A syringe pump on a printing head is driven from above by a stepper motor with a lead screw. This piece carries the motor. Origin: motor axis, on the motor's face; y is to the rear.
- Motor: 22 mm pilot, M3 threads on a 31 mm square.
- An upright back plate stands at y = 22 mm; its M3 screws come through at x = ±26, z = -4.
- Two 6 mm guide rods come up from below at (±22, -26) and must be held in line.
- An M5 x 0.5 proximity sensor points down at (-27.5, -8), adjustable in height.
- The moving pusher rises to z = -11 mm; screw heads may serve as its stop.
- Width at most 76 mm, because of the next head.
- Push 100 N, pull 200 N at peak. 40 a year.

The piece is a shelf, held only at its rear edge. I mill it from 6061-T6 plate, 68 x 58 x 8 mm, and anodise it black.

The M3 screws enter the rear edge, and 8 mm leaves 2.5 mm of metal on each side of them. It also leaves 3 mm for the motor screws' heads below, which then stop the pusher at the right height. At the 200 N peak the motor, 22 mm out, puts 4,400 N mm on the joint. With 4 mm from screw to edge that is 550 N in each M3 screw, about a quarter of its proof load. The threads are 13 mm deep.

A 22.1 mm bore centres the motor. The rods sit in 6.05 mm reamed holes, 5 mm deep, so bore and rod seats must keep their spacing. The sensor's thread runs right through, so that it can be set from above. Cross holes are drilled in a jig.

The part in CadQuery (millimetres):

```python
"""Pump top. The motor's axis is at x = 0, y = -116 here, and its face is on z = 6."""

from math import radians, tan
import cadquery as cq

PITCH = {3: 0.5, 4: 0.7, 5: 0.8, 6: 1, 8: 1.25}
CORE = {3: 2.5, 4: 3.3, 5: 4.2, 6: 5, 8: 6.8}
CLEAR = {3: 3.4, 4: 4.5, 5: 5.5, 6: 6.6, 8: 9}
DRILL_POINT = 140
LEAD_IN = 0.5
SLIDER_TOP = -36
MOTOR_PILOT = 22
MOTOR_HOLES = (31, 31)
HEAD_BOX_DEPTH = 42
TOOL_PLATE = 8
TOOL_FACE = SLIDER_TOP - HEAD_BOX_DEPTH - TOOL_PLATE
PUMP_WIDTH, PUMP_BACK, PUMP_TOP, PUMP_FRONT = 68, 8, (-2, 6), -152
PUMP_SCREW_Y = -116
PUMP_RODS, PUMP_ROD, PUMP_ROD_SEAT = [(-22, -142), (22, -142)], 6, 5
PUMP_FRAME_SCREWS = [(x, sum(PUMP_TOP) / 2) for x in (-26, 26)]
PUMP_SENSOR_AT = (-27.5, -124)
PUMP_SENSOR = (5, 25)
PUMP_FACE = TOOL_FACE - PUMP_BACK


def tap(m, depth):
    """Blind tapped hole along -y; the core hole goes three pitches further."""
    floor = depth + 3 * PITCH[m]
    tip = floor + CORE[m] / 2 / tan(radians(DRILL_POINT / 2))
    return (
        cq.Workplane("XY")
        .polyline([
            (0, 0),
            (m / 2, 0),
            (m / 2, -depth),
            (CORE[m] / 2, -depth),
            (CORE[m] / 2, -floor),
            (0, -tip),
        ])
        .close()
        .revolve(360, (0, 0), (0, 1))
    )


def make_pump_top():
    top = cq.Workplane("XY", origin=(0, PUMP_SCREW_Y, PUMP_TOP[1]))
    # Seen from below, local y runs along -y
    bottom = cq.Workplane(cq.Plane((0, 0, PUMP_TOP[0]), (1, 0, 0), (0, 0, -1)))

    body = (
        cq.Workplane("XY", origin=(0, PUMP_FRONT, PUMP_TOP[0]))
        .box(PUMP_WIDTH, PUMP_FACE - PUMP_FRONT, PUMP_TOP[1] - PUMP_TOP[0], centered=(True, False, False))
        .edges("|Z")
        .fillet(1.5)
    )
    for x, z in PUMP_FRAME_SCREWS:
        body = body.cut(tap(3, 13).translate((x, PUMP_FACE, z)))

    pilot = MOTOR_PILOT + 0.1
    body = (
        body.copyWorkplane(top)
        .cskHole(pilot, pilot + 2 * LEAD_IN, 90)
        .copyWorkplane(top)
        .rarray(*MOTOR_HOLES, 2, 2)
        .hole(CLEAR[3])
    )

    # Blind seats whose pilot hole goes past the reamer
    rod = PUMP_ROD + 0.05
    rods = [(x, -y) for x, y in PUMP_RODS]
    body = (
        body.copyWorkplane(bottom)
        .pushPoints(rods)
        .cskHole(rod, rod + 2 * LEAD_IN, 90, depth=PUMP_ROD_SEAT)
        .copyWorkplane(bottom)
        .pushPoints(rods)
        .hole(rod - 0.25, PUMP_ROD_SEAT + 0.7)
    )

    return (
        body.copyWorkplane(cq.Workplane("XY", origin=(0, 0, PUMP_TOP[1])))
        .pushPoints([PUMP_SENSOR_AT])
        .hole(PUMP_SENSOR[0])  # M5 x 0.5
    )


result = make_pump_top()
```
